An instrument stands at its four corners on a machine's flat steel plate. At each corner, this part sets the height round the bolt that holds the instrument down.

- The instrument's base is aluminium, 10 mm thick. Each corner is tapped M10 x 1 from the underside up to 5.5 mm; above that the hole opens to 11 mm.
- An M6 bolt passes down the middle into the steel plate. Its 17 mm washer bears on the base's top, and it clamps with 6.5 kN.
- The part's foot moves from flush with the base's underside to 2 mm below it, with the base's whole thread engaged throughout.
- It is turned from above, with the bolt out, by a screwdriver blade 1.6 mm thick and 10 mm wide.
- It must never stand above the base's top.
- It must not rust in cleanroom air.
- 240 are needed a year.

The lift has to act on the bolt's own axis, so the part is a hollow screw. A 6.8 mm bore leaves the M6 bolt 0.4 mm a side, and about 1 mm of wall under the thread.

At full travel, the 2 mm that stand out below the base carry the whole clamp load. The section at the thread's root is 24 mm², so the stress is 6,500 / 24 = 270 MPa. 17-4PH stainless bar, bought already aged, carries that and doesn't rust.

The length is 9.5 mm, which keeps the top at least 0.5 mm under the washer. A slot 2 mm wide and 2 deep crosses the top, and the blade bites 1.6 mm on each side of the bore. With the foot 2 mm down, the slot's floor is level with the end of the base's thread, so the slot never enters it.

The part is turned and threaded from bar, then slotted. The foot's edges have 0.25 mm chamfers.

The model, in OpenSCAD:

```openscad
// Levelling sleeve. A hollow jack screw: turned by its slot, then clamped by the bolt through it.

$fn = 96;

SLEEVE_D = 10;
SLEEVE_BORE = 6.8;
SLEEVE_L = 9.5;  // ends under the base's top, so that the bolt's washer (DIN 6340, 17 x 3) bears on the base
SLEEVE_SLOT = [2, 2];  // width, depth
SLEEVE_EDGE = 0.25;
eps = 0.01;

// A turned piece, from the [diameter, height] pairs of half its section
module turned(points) {
    rotate_extrude()
        polygon([for (p = points) [p[0] / 2, p[1]]]);
}

module sleeve() {
    difference() {
        turned([
            [SLEEVE_BORE + 2 * SLEEVE_EDGE, 0], [SLEEVE_D - 2 * SLEEVE_EDGE, 0], [SLEEVE_D, SLEEVE_EDGE],
            [SLEEVE_D, SLEEVE_L], [SLEEVE_BORE, SLEEVE_L], [SLEEVE_BORE, SLEEVE_EDGE]
        ]);
        translate([-SLEEVE_D, -SLEEVE_SLOT[0] / 2, SLEEVE_L - SLEEVE_SLOT[1]])
            cube([2 * SLEEVE_D, SLEEVE_SLOT[0], SLEEVE_SLOT[1] + eps]);
    }
}

sleeve();
```
